Halfway between two gas burners, a pan support needs a bridge from one side of its base frame to the other, to carry a spine that holds the pans' edges. The frame's side bars are 9 mm high with inner faces 245 mm apart; measured up from their underside, the spine crosses at mid-span with its lower face at 37.5 mm and a notch 5 mm wide that reaches up to 40.5 mm. A 100 N pan may land on the spine's tip, 77 mm to one side, and the whole support gets hot, is splashed and is washed often; with two in each hob, 100,000 are made a year.

An off-centre pan twists this piece as well as bending it, so I check both. The bar is S235 flat steel, 5 x 9 mm with rounded edges, standing on edge.

Each half takes 3850 N mm of torsion, about 70 MPa in shear. Bending adds 100 x 236 / 4 = 5900 N mm over 60 mm³, or 98 MPa. Combined, that is about 155 MPa against a yield of 235. The legs see about 114 MPa across their thin side.

The bar is cut and bent on edge into a flat-topped bridge, with 12 mm radii on its centre line. Its top lies at 40.5 mm and fills the spine's notch. The legs run down to the frame's underside and touch its inner faces over the flat 6 mm between the rounded edges, which gives room for a weld beside each leg. The finished support is enamelled against heat and washing.

CAD program (OpenSCAD, mm):

```openscad
// Crossbar. z = 0 is the spine's centre line, 42 mm above the frame's underside.

$fn = 96;

TRAY_Z = 27;
WORKTOP_Z = TRAY_Z + 42;
SKIRT = 9;
RIM_Z = WORKTOP_Z + SKIRT;
WELL = 5.5;
WELL_Z = RIM_Z - WELL;
BAR_W = 5;
BAR_H = 9;
BAR_R = 1.5;
FRAME_HALF = 125;
FINGER_R = 12;
FOOT_H = 2;
FINGER_Z = WELL_Z + 44;
FINGER_DROP = FINGER_Z - WELL_Z - FOOT_H;
NOTCH_DEPTH = 3;
LEG_IN = (BAR_W + BAR_H) / 2; // legs are welded to the inside of the frame
SIDE_REACH = FRAME_HALF - LEG_IN;
top = NOTCH_DEPTH - BAR_H;
eps = 0.01;

module section() {
    offset(r = BAR_R)
        square([BAR_H - 2 * BAR_R, BAR_W - 2 * BAR_R], center = true);
}

module finger() {
    translate([SIDE_REACH, 0, -FINGER_DROP])
        linear_extrude(height = FINGER_DROP + top - FINGER_R + eps)
            section();

    translate([SIDE_REACH - FINGER_R, 0, top - FINGER_R])
        rotate([90, 0, 0])
            rotate_extrude(angle = 90)
                translate([FINGER_R, 0])
                    section();
}

union() {
    translate([0, 0, top])
        rotate([0, 90, 0])
            linear_extrude(height = 2 * (SIDE_REACH - FINGER_R + eps), center = true)
                section();

    for (side = [0, 1])
        mirror([side, 0, 0])
            finger();
}
```
